- Links a crank at a robot's shoulder to the tail of its upper arm, and so moves that arm.
- Pin centres: 1,280 mm apart, parallel. Both pins are 50 mm and carry sealed spherical roller bearings, 50 × 90 × 28, centred on the rod's middle plane.
- Each end works in a fork whose cheeks are 66 mm apart. The crank's fork has room for a radius of 67 mm round the pin.
- Near the shoulder the rod swings into a slot of the lower arm, whose wall is 40 mm from the middle plane.
- As the arms fold, the rod swings over a counterweight on the crank, beyond the fork. Its face is 32 mm from the middle plane.
- Load: 36 kN steady, 102 kN in a brake stop, as push or pull.
- Foam dust, indoors. The bearings must be replaceable.
- 40 needed each year.

102 kN has to pass through the eyes and must not buckle the shank.

Each eye has a radius of 62 mm, which keeps 5 mm of air in the crank's fork, and is 46 mm wide, 10 mm clear of each cheek. Beside the bearing about 1,600 mm² remain, so the mean stress is 102,000 / 1,600 = 64 MPa.

The shank is a solid rounded section, 72 × 56 mm in the middle. Its weak-way stiffness gives a buckling load of about 850 kN, more than eight times the push. Half its thickness is 28 mm, 12 short of the slot's wall and only 4 short of the counterweight, so it can't grow thicker there. Toward the eyes it thins to blend into them.

Ductile iron, sand-cast, forms eyes and shank in one piece without welds in the load path. Both bearing seats are bored from the same side. Each ends at a shoulder and has a circlip groove, so a bearing can be changed.

The model, in CadQuery:

```python
"""Drive rod."""

import math
import cadquery as cq

LOWER_L = 1280
DRAFT = math.tan(math.radians(1.2))
LEAD = 0.8  # lead-in chamfer of seats, spigots and shaft ends
PRESS = 0.02  # the interference of a bearing ring or keyed gear; each sits against a shoulder, with retaining compound
TOOLING_D = 6.6
ROLLER_BEARING = (50, 90, 28)  # bore, outside, width
BIG_EYE = (62, 23, ROLLER_BEARING, 3, (93.5, 3.15))  # r, half, bearing, clip, groove; DIN 472: thickness; groove's diameter and width
DRIVE_ROD_ROWS = [(40, -36, 36, -16, 16, 4), (90, -36, 36, -19, 19, 4), (200, -36, 36, -28, 28, 4), (350, -36, 36, -28, 28, 4)]


def section(x, y0, y1, z0, z1, n, slope):
    """The outline across X at x. n: 2 an ellipse, 6 nearly square. Both halves lean in from the parting at z = 0 by slope."""
    y, half, edges = (y0 + y1) / 2, (y1 - y0) / 2, []
    for high in (z1, z0):
        lean = min(slope * abs(high), 0.6 * half)
        turns = [k * math.pi / 400 for k in range(401)]
        rise = [abs(math.sin(t)) ** (2 / n) if 0 < k < 400 else 0 for k, t in enumerate(turns)]
        fine = [cq.Vector(x, y + (half - lean * r) * math.copysign(abs(math.cos(t)) ** (2 / n), math.cos(t)), high * r) for t, r in zip(turns, rise)]
        run = [0]
        for a, b in zip(fine, fine[1:]):
            run.append(run[-1] + (b - a).Length)
        points = [fine[0]]
        for k in range(1, 16):
            s = run[-1] * k / 16
            i = sum(r <= s for r in run) - 1
            points.append(fine[i] + (fine[i + 1] - fine[i]) * ((s - run[i]) / (run[i + 1] - run[i])))
        points.append(fine[-1])
        ways = [cq.Vector(0, -lean, way * high).normalized() * (run[-1] / 16) for way in (1, -1)]
        edges.append(cq.Edge.makeSpline(points, tangents=ways, parameters=[float(k) for k in range(17)], scale=False))
    return cq.Wire.assembleEdges(edges)


def even(rows, count):
    """Rows at even steps, on curves that pass through the given ones and never overshoot them."""
    steps = [math.hypot(b[0] - a[0], max(abs(v - u) for u, v in zip(a[1:5], b[1:5]))) for a, b in zip(rows, rows[1:])]
    rates = [[(v - u) / h for u, v in zip(a, b)] for a, b, h in zip(rows, rows[1:], steps)]
    slopes = [rates[0], *([2 * p * q / (p + q) if p * q > 0 else 0 for p, q in zip(a, b)] for a, b in zip(rates, rates[1:])), rates[-1]]
    out = []
    for i in range(count):
        s, k = i * sum(steps) / (count - 1), 0
        while k < len(steps) - 1 and s > steps[k]:
            s, k = s - steps[k], k + 1
        t, h = s / steps[k], steps[k]
        out.append([(1 + 2 * t) * (1 - t) ** 2 * a + t * (1 - t) ** 2 * h * p + t * t * (3 - 2 * t) * b + t * t * (t - 1) * h * q for a, b, p, q in zip(rows[k], rows[k + 1], slopes[k], slopes[k + 1])])
    return out


def body(rows, count=16):
    """A smooth, drafted solid along X through its rows."""
    return cq.Workplane(obj=cq.Solid.makeLoft([section(*row, 1.5 * DRAFT) for row in even(rows, count)]))


def turned(profile):
    """A solid of revolution about Z from its (radius, z) corners."""
    return cq.Workplane("XZ").polyline(profile).close().revolve(360, (0, 0, 0), (0, 1, 0))


def boss(r, half):
    """A round boss, drafted both ways from the parting at z = 0."""
    top = r - half * DRAFT
    return turned([(0, -half), (top, -half), (r, 0), (top, half), (0, half)])


def eye_bore(eye):
    """Each bearing lies between a shoulder and a circlip."""
    _, half, (_, outside, width), _, (groove_d, groove_width) = eye
    seat = (outside - PRESS) / 2
    shoulder = (outside - 8) / 2
    low = width / 2
    high = low + groove_width
    return turned([
        (0, half + 0.5),
        (seat + LEAD, half + 0.5),
        (seat + LEAD, half),
        (seat, half - LEAD),
        (seat, high),
        (groove_d / 2, high),
        (groove_d / 2, low),
        (seat, low),
        (seat, -low),
        (shoulder, -low),
        (shoulder, -half - 1),
        (0, -half - 1),
    ])


def rod_casting(eye, length):
    rows = DRIVE_ROD_ROWS
    end = boss(*eye[:2])
    shank = body([*rows, *[(length - x, *rest) for x, *rest in rows[::-1]]], 36)
    return end.union(end.translate((length, 0, 0))).union(shank)


def rod_tooling(length):
    """The machine's table holds the casting by these"""
    return cq.Workplane("XY").pushPoints([(110, 0), (length - 110, 0)]).circle(TOOLING_D / 2).extrude(22, both=True)


def rod(eye, length):
    bore = eye_bore(eye)
    return (
        rod_casting(eye, length)
        .cut(bore)
        .cut(bore.translate((length, 0, 0)))
        .cut(rod_tooling(length))
    )


result = rod(BIG_EYE, LOWER_L)
```
